This is the foot of a small robot arm; it carries the first joint, whose axis is vertical. Heights are from the bench, angles counter-clockwise from above, with the supply socket at 0°.
- Bench: six M6 threads on a 140 mm circle, at 30° and every 60°; two 6 mm pins on a 134 mm circle, at 60° and 240°.
- Joint output, facing down: end face at 59.5 mm, 70 mm rim above it. M3 threads on a 62 mm circle every 22.5°, none at 60° and 240°; a 3 mm clocking hole on that circle at 26.25°.
- The joint's other half, 95 mm across, turns above 69 mm.
- Socket: M20 x 1.5, horizontal, 17.5 mm up.
- Inside, reached from below: M3 pillars at radius 17 mm, 60° and 240°, and at radius 37.8 mm, -0.7° and -59.3°.
- Peak load: 95 N m tilting, 95 N m about the axis.
- Splashes and dust; 400 a year.

The piece is a hollow cone between a wide bolt circle and a narrow joint, with access from below. I sand cast it in A356, foot up, and mill it from three sides; 400 a year does not pay for a die.

The foot is 156 mm across. The bolts stand in six open pockets 15 mm wide, on 11 mm of metal, so their heads stay within the outline. Tilting adds about 95 / (3 x 0.07) = 450 N to the worst bolt.

The top is at 68.5 mm, which leaves 0.5 mm to the turning half. A recess 9 mm deep takes the joint's rim and end face. Below it the wall is 7 mm thick at the spot-faced screw holes, with a 24 mm hole for the cables. The cone's wall is nearly 10 mm.

Underneath, a recess 122 mm across and 4.3 mm deep takes a closing plate. It leaves a solid ring for bolts and pins. The socket has a flat boss with 12 mm of thread.

CAD program (CadQuery, mm):

```python
"""Base."""

import math
import cadquery as cq

SHOULDER_HEIGHT = 192.5
LEAD = 0.5  # lead-in chamfer
SEAM = 0.5  # running gap between a joint ring and its link, and the seam of a rear cover
CLEAR = {3: 3.4, 6: 6.6}
OUTPUT_T = 4
RIM_OUT = 2.5  # the gear's rim stands out of the housing and carries the joint ring
DOWEL_D = 3
WEB, WEB_HOLE, SPOT_DEPTH = 7, 24, 1.5  # the wall that is screwed to a joint's output
BRACKET_POSTS = 34
POST_TAP = 7
BASE_D, BASE_RIM, BASE_NECK = 156, 22, (50.5, 60)
BASE_MOUTH, BASE_LEDGE, BASE_KNEE, BASE_ROOF = 48.5, 13, (68, 18.5), 45  # the hollow: a ledge round its mouth bears the cover
BOSS_R, BOSS_W = 59, 25  # behind the pockets
BASE_BOLTS, BASE_PCD, BASE_FOOT = 6, 140, 11
POCKET_W, POCKET_R, POCKET_SPOT = 15, 63.6, 12.5
SOCKET_TURN, SOCKET_Z, SOCKET_FACE, SOCKET_THREAD = 30, 17.5, 70.5, 12  # the connector, at the back between two bolts
SOCKET_M, SOCKET_SPOT, SOCKET_BOSS = 20, 27, 30
BASE_DOWELS, BASE_DOWEL_D, BASE_DOWEL_DEPTH, DOWEL_TURN = 134, 6, 12, 60
SOLE_D = 121
SOLE_SINK = 4.3
SOLE_PCD = 108
SOLE_TAP = 5
BASE_BOARD_X = -33
BASE_BOARD_POSTS = 37


class Module:
    """Sizes of a dual-joint module. A drive's z runs toward its output, from the seat of the gear."""

    def __init__(self, r, roll, ring, rim, length, pilot, link_pcd, link_n, link_m):
        self.r, self.roll, self.pilot = r, roll, pilot
        self.link_pcd, self.link_n, self.link_m = link_pcd, link_n, link_m
        self.sunk = rim - RIM_OUT  # the housing's end face
        self.link_face = self.sunk + ring + SEAM
        self.recess = length + OUTPUT_T - self.link_face


SHOULDER = Module(r=47.5, roll=113.5, ring=10, rim=20.5, length=33.5, pilot=70, link_pcd=62, link_n=16, link_m=3)

BASE_H = SHOULDER_HEIGHT - (SHOULDER.roll - SHOULDER.sunk + SHOULDER.link_face)
# The face of the base on the shoulder's output; z runs into the base
BASE_HUB = cq.Plane(
    origin=(0, 0, BASE_H),
    xDir=(-math.cos(math.radians(SOCKET_TURN)), math.sin(math.radians(SOCKET_TURN)), 0),
    normal=(0, 0, -1),
)


def circle_of(pcd, count, start=0.0):
    turns = [math.radians(start + 360 * k / count) for k in range(count)]
    return [(pcd / 2 * math.cos(t), pcd / 2 * math.sin(t)) for t in turns]


def link_holes(m):
    """The two gaps in the circle take the output flange's own screws."""
    return [p for k, p in enumerate(circle_of(m.link_pcd, m.link_n, 90)) if k % (m.link_n // 2)]


def dowel_hole(m):
    return circle_of(m.link_pcd, 1, 90 + 540 / m.link_n)


BRACKET_HOLES = circle_of(BRACKET_POSTS, 2, 90)
BASE_BOARD_HOLES = [(BASE_BOARD_X, -BASE_BOARD_POSTS / 2), (BASE_BOARD_X, BASE_BOARD_POSTS / 2)]
BASE_HOLES = circle_of(BASE_PCD, BASE_BOLTS, -SOCKET_TURN)
BASE_DOWEL_HOLES = circle_of(BASE_DOWELS, 2, DOWEL_TURN)
SOLE_HOLES = circle_of(SOLE_PCD, BASE_BOLTS, -SOCKET_TURN)


def cylinders(points, d, z, height):
    """Upright cylinders from height z; a negative height runs down."""
    return cq.Workplane("XY", origin=(0, 0, z)).pushPoints(points).circle(d / 2).extrude(height)


def hub_cuts(m):
    """All that is cut for a joint's output: pilot recess, cable hole, spot-faced screw holes, dowel hole and post threads"""
    top = m.recess + WEB
    cuts = (
        cq.Workplane("XZ")
        .polyline([
            (0, -1),
            (m.pilot / 2 + LEAD + 1, -1),
            (m.pilot / 2, LEAD),
            (m.pilot / 2, m.recess),
            (WEB_HOLE / 2, m.recess),
            (WEB_HOLE / 2, top + 3),
            (0, top + 3),
        ])
        .close()
        .revolve(360, (0, 0, 0), (0, 1, 0))
    )
    for points, d, spot in [(link_holes(m), CLEAR[m.link_m], 2 * m.link_m + 0.5), (BRACKET_HOLES, 3, 8)]:
        cuts = cuts.union(cylinders(points, d, top, -(WEB + 1)))
        cuts = cuts.union(cylinders(points, spot, top, 3))
    return cuts.union(cylinders(dowel_hole(m), DOWEL_D - 0.02, 0, top + 3))


def base_body():
    """The outside of the base, with its cast bolt pockets."""
    body = (
        cq.Workplane("XZ")
        .moveTo(0, 0)
        .lineTo(BASE_D / 2, 0)
        .lineTo(BASE_D / 2 - 0.6, BASE_RIM)
        .lineTo(*BASE_NECK)
        .tangentArcPoint((SHOULDER.r, BASE_H), relative=False)
        .lineTo(0, BASE_H)
        .close()
        .revolve(360, (0, 0, 0), (0, 1, 0))
        .edges(cq.selectors.NearestToPointSelector((0, 0, BASE_RIM)))
        .fillet(4)
    )
    pocket = (
        cq.Workplane("XY", origin=(POCKET_R + 12, 0, BASE_FOOT + SPOT_DEPTH))
        .sketch()
        .rect(24, POCKET_W)
        .vertices()
        .fillet(2)
        .finalize()
        .extrude(40, taper=-1.5)
    )
    for k in range(BASE_BOLTS):
        body = body.cut(pocket.rotate((0, 0, 0), (0, 0, 1), 360 * k / BASE_BOLTS - SOCKET_TURN))
    return body


def base_room():
    roof = BASE_H - SHOULDER.recess - WEB - SPOT_DEPTH
    section = (
        cq.Sketch()
        .polygon([
            (0, -5),
            (BASE_MOUTH, -5),
            (BASE_MOUTH, BASE_LEDGE),
            (BASE_KNEE[0], BASE_LEDGE),
            BASE_KNEE,
            (BASE_ROOF, roof),
            (0, roof),
            (0, -5),
        ])
        .vertices(cq.selectors.BoxSelector((1, 1, -1), (100, 100, 1)))
        .fillet(3)
    )
    room = cq.Workplane("XZ").placeSketch(section).revolve(360, (0, 0, 0), (0, 1, 0))
    floor = cq.Workplane("XY", origin=(0, 0, -5))
    bolt_bosses = (
        floor.polarArray(BOSS_R + 15, -SOCKET_TURN, 360, BASE_BOLTS)
        .rect(30, BOSS_W)
        .extrude(roof)
        .edges("|Z")
        .fillet(6)
    )
    dowel_bosses = floor.polarArray(BASE_DOWELS / 2 + 9, DOWEL_TURN, 360, 2).slot2D(30, 12).extrude(roof)
    socket_boss = (
        floor.center(SOCKET_FACE - SOCKET_THREAD + 15, 0)
        .rect(30, SOCKET_BOSS)
        .extrude(roof)
        .edges("|Z")
        .fillet(3)
    )
    return room.cut(bolt_bosses).cut(dowel_bosses).cut(socket_boss)


base = base_body().cut(base_room())
base = base.cut(cq.Workplane(obj=hub_cuts(SHOULDER).val().moved(BASE_HUB.location)))

base = base.cut(cylinders(BASE_HOLES, CLEAR[6], BASE_FOOT, -BASE_FOOT))
base = base.cut(cylinders(BASE_HOLES, POCKET_SPOT, BASE_FOOT, 3))
base = base.cut(cylinders(BASE_DOWEL_HOLES, BASE_DOWEL_D, 0, BASE_DOWEL_DEPTH))
base = base.cut(cylinders([(0, 0)], SOLE_D + 1, 0, SOLE_SINK))
base = base.cut(cylinders(SOLE_HOLES, 3, SOLE_SINK, SOLE_TAP))

# M20 x 1.5, spot-faced
socket = cq.Workplane("YZ", origin=(SOCKET_FACE, 0, SOCKET_Z))
base = base.cut(socket.circle(SOCKET_M / 2).extrude(-30))
base = base.cut(socket.circle(SOCKET_SPOT / 2).extrude(10))

# where the posts of the base board stand
deck = cq.Workplane(BASE_HUB).workplane(offset=SHOULDER.recess + WEB)
base = base.cut(deck.pushPoints(BASE_BOARD_HOLES).circle(1.5).extrude(-POST_TAP))
base = base.cut(deck.pushPoints(BASE_BOARD_HOLES).circle(4).extrude(3))

result = base
```
